Tools are bolted to a welding robot through this piece, which turns with the last axis. Its front must be a standard ISO 9409-1-40-4-M6 face: a 50 mm spigot 6 mm long, a 25 mm recess 6 mm deep, four M6 threads on a 40 mm circle and a 6 mm dowel hole on the same circle. The reducer's output face lies 16 mm behind that front. It is 68 mm in diameter, with six M4 threads on a 60 mm circle and a hole for a 4 mm pin on the same circle. It stands 5 mm out of the reducer's fixed case, whose M3 screw heads, 3 mm high, lie on a 79 mm circle. Tools may cover the spigot and seat on the shoulder round it, so nothing may stand proud there. The load is 6 kg, with 33 N m of torque and 43 N m of bending at peak. Tools are changed often. 400 a year.

Frequent tool changes wear threads and spigot, so the flange is steel C45, turned from a slug and then drilled, tapped and reamed on the mill. Blackening leaves the fits unchanged.

The body is 72 mm in diameter. At the back a thin rim, 1.5 mm high, fits over the 68 mm output and centres the flange. In front, 10 mm of steel remain between that output and the shoulder round the spigot.

The six M4 screws sit between spigot and rim. Their counterbores are 4.5 mm deep, so the 4 mm heads stay below the shoulder and a tool can seat over them, with 5.5 mm of steel underneath. At about 6 kN a screw, friction holds 6 × 6 × 0.15 × 30 = 160 N m, against a peak of 33.

The M6 threads run through the full 16 mm, which gives tool screws plenty of engagement. A reamed hole holds the pin that clocks flange to reducer, and a groove in the shoulder shows the axis' zero.

The model, in CadQuery:

```python
"""Tool flange."""

import cadquery as cq

FLANGE_L = 100
CLEAR = {4: 4.5}
SINK = {4: 8}
PRESS = 0.02

J6_OUT_D = 68
J6_OUT_X = 84
ISO_SPIGOT, ISO_SPIGOT_L, ISO_RECESS, ISO_DEPTH, ISO_DOWEL = 50, 6, 25, 6, (0, 20)  # ISO 9409-1-40-4-M6
TOOL_D, FLANGE_BACK, FLANGE_SHOULDER, FLANGE_SEAT = 72, J6_OUT_X - FLANGE_L, -ISO_SPIGOT_L, -10.5


def flange_section():
    """Half the flange, as (level, radius)."""
    r, s, back = TOOL_D / 2, ISO_SPIGOT / 2 - 0.01, FLANGE_BACK - 1.5
    return [
        (FLANGE_BACK, 0), (FLANGE_BACK, J6_OUT_D / 2), (back, J6_OUT_D / 2), (back, r),
        (FLANGE_SHOULDER - 0.5, r), (FLANGE_SHOULDER, r - 0.5), (FLANGE_SHOULDER, s), (-0.5, s), (0, s - 0.5),
        (0, ISO_RECESS / 2 + 0.5), (-0.5, ISO_RECESS / 2), (-ISO_DEPTH, ISO_RECESS / 2), (-ISO_DEPTH, 0),
    ]


def mark_groove(inner, outer, level, floor):
    """A zero mark: a radial V groove in a face, with a conical inner end."""
    high = level - floor + 0.5
    start = cq.Workplane("XY", origin=(floor, 0, inner))
    groove = start.polyline([(0, 0), (high, high), (high, -high)]).close().extrude(outer - inner)
    end = start.polyline([(0, 0), (high, high), (high, 0)]).close().revolve(180, (0, 0, 0), (-1, 0, 0))
    return groove.union(end)


face = cq.Workplane("YZ")
shoulder = cq.Workplane("YZ", origin=(FLANGE_SHOULDER, 0, 0))

flange = (
    cq.Workplane("XY")
    .polyline(flange_section())
    .close()
    .revolve(360, (0, 0, 0), (1, 0, 0))
    # reducer
    .copyWorkplane(shoulder)
    .polarArray(30, 30, 360, 6)
    .cboreHole(CLEAR[4], SINK[4], FLANGE_SHOULDER - FLANGE_SEAT)
    # tool
    .copyWorkplane(face)
    .polarArray(20, 45, 360, 4)
    .hole(6)
    # dowel
    .copyWorkplane(face)
    .pushPoints([ISO_DOWEL])
    .hole(6, 7)
    # reducer dowel
    .copyWorkplane(shoulder)
    .pushPoints([(30, 0)])
    .hole(4 - PRESS)
    .cut(mark_groove(34.5, 39, FLANGE_SHOULDER, FLANGE_SHOULDER - 0.8))
)

result = flange
```
